Needed: the closure of a steam trap's dirt screen, 1,000 a year. It is opened whenever the screen is cleaned, and it also keeps the screen in place.

All distances are from the flat face of a 48 mm pad on the trap's body.

- Tapped hole M36 × 1.5, 21 mm deep.
- A standard flat sealing ring, 36 × 42 × 2 mm, lies on the pad.
- Behind the thread lies the screen, a loose tube 34 mm outside with a 0.8 mm wall, 129.5 mm long. Its far stop is 147 mm from the pad face.
- The screen needs 1 to 2 mm of end play: never clamped, never out of its seats.
- The trap's other large plug takes a 46 mm spanner; use the same one.
- 10 bar steam at 185 °C; 20 bar water test, 2.8 kN outwards.
- Damp surroundings.

The end play decides the kind of thread. A taper thread stops at a different depth each time; a parallel thread with a collar on the ring stops at the same one. The plug reaches 18 mm below its collar, so the room for the screen is 147 + 2 − 18 = 131 mm, and the play is 1.5 mm.

The tip is chamfered to 33.6 mm, which still covers most of the tube's 0.8 mm wall.

The collar is 42 mm across, like the ring. Below it a plain land, 1.7 mm long and 36 mm across, centres the ring, and a 3 mm relief follows where the thread runs out.

The hexagon is 46 mm for the common spanner. The plug is turned from round C45 bar, its flats are milled, and it is zinc plated against rust.

The model, in OpenSCAD:

```openscad
// Screen plug. z = 0 is the underside of the collar, 2 mm outside the pad's face; the thread points down, into the body.

$fn = 96;

M36 = [36, 1.5];
RELIEF = 3;  // length of a thread relief
PLUG_AF = 46;
PLUG_HEAD = 9;
COLLAR_D = 42;
COLLAR_L = 8;
SCREEN_PLUG_L = 18;
RING_LAND = 1.7;
eps = 0.01;

// Diameter of a male thread's relief.
function thread_root(thread) = thread[0] - 1.6 * thread[1];

// A hexagon on z = 0, chamfered at 20 degrees at both ends.
module hexagon(af, height) {
    inner = af / 2 - 0.5;
    outer = 0.6 * af;
    drop = (outer - inner) * tan(20);

    intersection() {
        cylinder(d = af / cos(30), h = height, $fn = 6);
        rotate_extrude()
            polygon([
                [0, 0], [inner, 0], [outer, drop],
                [outer, height - drop], [inner, height], [0, height]
            ]);
    }
}

// A threaded end hanging from z = 0: a centring land, the relief, and a chamfered tip.
// It reaches eps above z = 0, into the body that carries it.
module stud(thread, length, land) {
    r = thread[0] / 2;
    root = thread_root(thread) / 2;

    rotate_extrude()
        polygon([
            [0, eps], [r, eps],
            [r, -land], [root, -land],
            [root, -land - RELIEF], [r, -land - RELIEF],
            [r, -length + r - root], [root, -length],
            [0, -length]
        ]);
}

union() {
    cylinder(d = COLLAR_D, h = COLLAR_L + eps);
    translate([0, 0, COLLAR_L])
        hexagon(PLUG_AF, PLUG_HEAD);
    stud(M36, SCREEN_PLUG_L, RING_LAND);
}
```
